- Lower housing of a mower's 80 W cutter motor, shaft upright, 3,000 rpm. 100,000 a year; its underside gets wet.
- Datum: its foot, on the plastic floor of a cup; up is positive.
- Cup: 26 mm hole in the floor; an O-ring between radii 23.8 and 25.9; three M4 x 8 screws from below through 3 mm at radius 20. Inside radius 35, but four bosses on the floor, 9 high, reach in to radius 29.
- Shaft seal: 19 mm outside, 5 wide, from -7 to -2, on a 12 mm sleeve.
- Lower bearing: 22 x 7 mm, from 1 to 8.
- Stator: 50 mm outside, 8 long, from 16 to 24, bonded. The gap to the rotor is 0.6 mm. Windings reach 12, between radii 18.8 and 23.4.
- Cap: joint face at 34, spigot 49.98 mm, three M3 screws at radius 30. It holds the upper bearing at 29 to 36.
- A lost blade pulls sideways with 20 N at -27.

Seal, bearing, stator and cap must share one axis, since the air gap is only 0.6 mm. I cast the housing in A380, which also spreads the motor's heat, and turn the joint face and all these seats in one chucking from above.

The shape steps inward from the top: a 50.04 mm bore for stator and cap, a shoulder at 16 mm, a 21.99 mm bearing seat, then the 19 mm seal bore in a nose that passes the cup's hole. A lip below retains the seal and leaves 15 mm for the sleeve.

A lost blade loads the lower bearing with 20 x 59 / 28 = 42 N, little for its size. Walls of about 3 mm serve casting more than strength.

Three blind M4 threads lie in bosses beside the bearing and below the windings, so water can't pass the screws. Three ears at the top, within radius 34, take the M3 screws.

The part in OpenSCAD (millimetres):

```openscad
// Cutter housing. z points up along the shaft's axis; the foot lies at z = 67.

$fn = 192;
eps = 0.01;

WALL = 3;  // the cup's floor, and the housing's own
CUP_Z = 64;
MOTOR_SCREW_R = 20;
MOTOR_TAP = 6.2;
CUTTER_SEAL = [19, 5];
LOWER_BEARING = 68;
CUTTER_SEAT = 21.99 / 2;
CUTTER_OD = 50;
CUTTER_STACK_Z = 83;
CUTTER_TOP = 101;
CUTTER_EAR_R = 30;

r = CUTTER_OD / 2;
base = CUP_Z + WALL;
seat = LOWER_BEARING;
seal = CUTTER_SEAL[0] / 2;

foot_round = 1;
lean = atan(0.8 / (CUTTER_TOP - base));  // the outer wall widens toward the top

// Three copies around the shaft's axis, the first at the angle start.
module around(radius, start) {
    for (k = [0:2])
        rotate(start + 120 * k) translate([radius, 0, 0]) children();
}

// A round boss, d across at start; it narrows toward end by the draft.
module post(start, end, d, draft) {
    long = abs(end - start);
    far = d / 2 - long * tan(draft);
    translate([0, 0, min(start, end)])
        cylinder(h = long, r1 = start < end ? d / 2 : far, r2 = start < end ? far : d / 2);
}

// A tapped hole with its drilled run-out and the drill's point.
module blind_thread(start, deep, d = 4, pitch = 0.7) {
    drill = (d - pitch) / 2;
    end = deep + 1.6 * pitch;
    translate([0, 0, start]) rotate_extrude()
        polygon([[0, -eps], [d / 2, -eps], [d / 2, deep], [drill, deep], [drill, end], [0, end + 0.6 * drill]]);
}

module shell() {
    round_x = r + 2.6 - foot_round * tan((90 - lean) / 2);
    steps = 24;
    rotate_extrude() polygon(concat(
        [[7.5, seat - 9], [12.4, seat - 9], [12.7, base]],
        [for (k = [0:steps])
            let (a = -90 + (90 - lean) * k / steps)
            [round_x + foot_round * cos(a), base + foot_round + foot_round * sin(a)]],
        [
            [r + 3.4, CUTTER_TOP], [r + 0.5, CUTTER_TOP],
            [r + 0.02, CUTTER_TOP - 0.5], [r + 0.02, CUTTER_STACK_Z],
            [r - 1, CUTTER_STACK_Z], [r - 1.3, base + WALL],
            [14.3, base + WALL], [14, seat + 7], [11.4, seat + 7],
            [CUTTER_SEAT, seat + 6.6], [CUTTER_SEAT, seat],
            [seal + 0.3, seat], [seal, seat - 0.7],
            [seal, seat - 8], [7.5, seat - 8]
        ]
    ));
}

difference() {
    union() {
        shell();
        around(CUTTER_EAR_R, 90) post(CUTTER_TOP, CUTTER_TOP - 7, 8, 2);
        around(MOTOR_SCREW_R, 30) post(base + MOTOR_TAP + 4.2, base + 1, 8.6, -2);
    }
    around(CUTTER_EAR_R, 90)
        translate([0, 0, CUTTER_TOP - 7 - eps]) cylinder(h = 7 + 2 * eps, d = 3);
    around(MOTOR_SCREW_R, 30) blind_thread(base, MOTOR_TAP);
}
```
